When the lid of a laboratory press is latched, its front edge should come to rest softly and without rattle. Two bumpers under each lid do this, and there are two lids.

- Lid: a plastic floor 2.5 mm thick with a slot 8 x 3 mm, its ends rounded to 1.4 mm. The bumper is pushed in from below by hand and must not fall out.
- Case: a flat plastic land lies 3 mm below the lid's underside when latched. The bumper should be slightly squeezed then.
- Load: a 100 N push on the handle, 312 mm from the hinge, bears on two bumpers 269 mm from it. That makes 100 x 312/(2 x 269) = 58 N each.
- Buffer and alcohol wet it, in rooms from 4 to 30 °C.
- Quantity: 12,000 a year.

A soft stop that holds itself in a slot needs no screw or glue, so this is one piece of moulded silicone, which alcohol and buffer leave unharmed.

The pad below the lid is 10 x 5 mm and 3.3 mm high. The gap is 3 mm, so latching squeezes it by 0.3 mm, about 9%, and takes up the lid's play. Under the 58 N push the flat of its rounded end, 22 mm², carries at most 2.6 MPa, which silicone recovers from. The pad overlaps the slot by 1 mm all round and so can't be pushed through.

The neck measures 8.3 x 3.3 mm, 0.3 mm over the slot, and grips its walls. Above the 2.5 mm floor a barb spreads to 9.2 x 4.2 mm and holds 0.6 mm of edge on every side. It tapers at 30° to about 7.5 x 2.5 mm, small enough to start in the slot by hand. The lower edge is rounded by 1 mm.

CAD program (CadQuery, mm):

```python
"""Bumper."""

import cadquery as cq

WALL = 2.5
LAND_Z = 118  # where the lid's bumpers come down
LID_Z = 121
BUMPER_L = 10
BUMPER_W = 5


def oblong(length, width, r):
    return cq.Sketch().rect(length, width).vertices().fillet(r).reset()


bumper = (
    cq.Workplane("XY")
    .placeSketch(oblong(BUMPER_L, BUMPER_W, 2.4))
    .extrude(LAND_Z - LID_Z - 0.3)
    .faces("<Z")
    .edges()
    .fillet(1)
)

stem = (
    cq.Workplane("XY")
    .placeSketch(oblong(BUMPER_L - 1.7, BUMPER_W - 1.7, 1.5))
    .extrude(WALL)
)

barb = (
    cq.Workplane("XY", origin=(0, 0, WALL))
    .placeSketch(oblong(BUMPER_L - 0.8, BUMPER_W - 0.8, 2))
    .extrude(1.5, taper=30)
)

result = bumper.union(stem).union(barb)
```
